- A balancer pulls on a robot's arm through a bearing in a fork. This part carries that bearing across the fork.
- Datum: the bearing's mid-plane. Plus is the side from which the part goes in.
- Fork: cast cheeks start 24 mm to either side, each with a 52 mm bore. The plus cheek ends in a machined face at +54 mm. The cast gap is too rough to locate anything.
- Bearing: 40 × 80 × 23 mm; its inner ring must be held endways.
- Seal: 50 mm lip, from +12 to +20 mm, pushed over from the minus side.
- Spacer: 40 mm bore, from −11.5 to −57 mm, pressed into the minus cheek.
- Load: 43 kN across the part, at the bearing.
- It must be possible to pull it out for service. The balancer's springs never pull with less than 26 kN, so a distance tool holds its rod meanwhile.
- Grease inside, factory dust outside. One per robot, 1,500 a year.

Everything here is round and on one axis, so the part is turned from C45 and its seats are ground.

It steps down from the plus side. A 62 mm collar stops on the machined cheek face, and a 52.04 mm seat presses into the cheek. Next come a 50 mm land for the seal and a 40 mm bearing seat. The shoulder between those two holds the inner ring, and the spacer holds it from the other side, so the rough gap does not matter.

With 80 mm between the middles of the cheeks, bending is at most 43 kN × 80 / 4 = 860 Nm. On 40 mm that is 137 MPa.

No wheel can grind a square inner corner, and one would weaken the shaft in bending. So the corner under the collar has a radius of 0.5 mm, and the one at the bearing's shoulder 0.8 mm. The chamfer of the cheek's bore is 0.58 mm wide and that of the inner ring 1 mm, so they clear these radii.

The tail is slightly under 40 mm, so it slides through bearing and spacer. A circlip groove at −57 mm locks the stack. The seal land ends in a cone down to 46.5 mm, which spares the lip. An M12 thread in the head takes a puller. The distance tool must be on the rod before the shaft is drawn, or the springs snatch the bearing out of the fork.

The model, in CadQuery:

```python
"""Ear shaft. z = 0 is the outer face of its head, 60 mm to the plus side of the bearing's mid-plane, and z runs toward the minus side."""

import math
import cadquery as cq

CLOSE = 0.02
LEAD_SLOPE = math.tan(math.radians(30))
SNUG = 0.016
HARD = 0.04
PITCH = {12: 1.75}
TAP_DRILL = {12: 10.2}
EAR_BEARING = (40, 80, 23)
EAR_SEAL = (50, 80, 8)
EAR_BORE = 52
EAR_SHAFT = ((62, 6), (EAR_BORE + HARD, 30), (EAR_SEAL[0], 12.5), (EAR_BEARING[0] + SNUG, EAR_BEARING[2]), (EAR_BEARING[0] - CLOSE, 51.5))
EDGE = 1
SEAL_CONE = 46.5  # the diameter at which the entry cone starts, to DIN 3760
CHEEK_ROOT, BEARING_ROOT = 0.5, 0.8  # the chamfers of the cheek's bore and of the inner ring clear them
EAR_GROOVE = (37.5, 117, 1.85)  # DIN 471 40 x 1.75


def make_ear_shaft():
    head, cheek, seal, bearing, tail = (d / 2 for d, _ in EAR_SHAFT)
    z1, z2, z3, z4, z5 = (sum(length for _, length in EAR_SHAFT[:k]) for k in range(1, 6))
    cheek_edge = (cheek - seal) / 2
    cone_run = (seal - SEAL_CONE / 2) / LEAD_SLOPE

    shaft = (
        cq.Workplane("XZ")
        .moveTo(0, 0)
        .lineTo(head - EDGE, 0)
        .lineTo(head, EDGE)
        .lineTo(head, z1 - EDGE)
        .lineTo(head - EDGE, z1)
        .lineTo(cheek + CHEEK_ROOT, z1)
        .tangentArcPoint((cheek, z1 + CHEEK_ROOT), relative=False)
        .lineTo(cheek, z2 - cheek_edge)
        .lineTo(cheek - cheek_edge, z2)
        .lineTo(seal, z2)
        .lineTo(seal, z3 - cone_run)
        .lineTo(SEAL_CONE / 2, z3)
        .lineTo(bearing + BEARING_ROOT, z3)
        .tangentArcPoint((bearing, z3 + BEARING_ROOT), relative=False)
        .lineTo(bearing, z4)
        .lineTo(tail, z4)
        .lineTo(tail, z5 - EDGE)
        .lineTo(tail - EDGE, z5)
        .lineTo(0, z5)
        .close()
        .revolve(360, (0, 0), (0, 1))
    )

    # for a puller
    d, thread = 12, 24
    r = TAP_DRILL[d] / 2
    depth = math.ceil(thread + 2 * PITCH[d])
    bore = (
        cq.Workplane("XZ")
        .polyline([(0, 0), (d / 2, 0), (d / 2, thread), (r, thread), (r, depth), (0, depth + 0.6 * r)])
        .close()
        .revolve(360, (0, 0), (0, 1))
    )

    groove_d, z, width = EAR_GROOVE
    groove = cq.Workplane("XY", origin=(0, 0, z)).circle(groove_d).circle(groove_d / 2).extrude(width)

    return shaft.cut(bore).cut(groove)


result = make_ear_shaft()
```
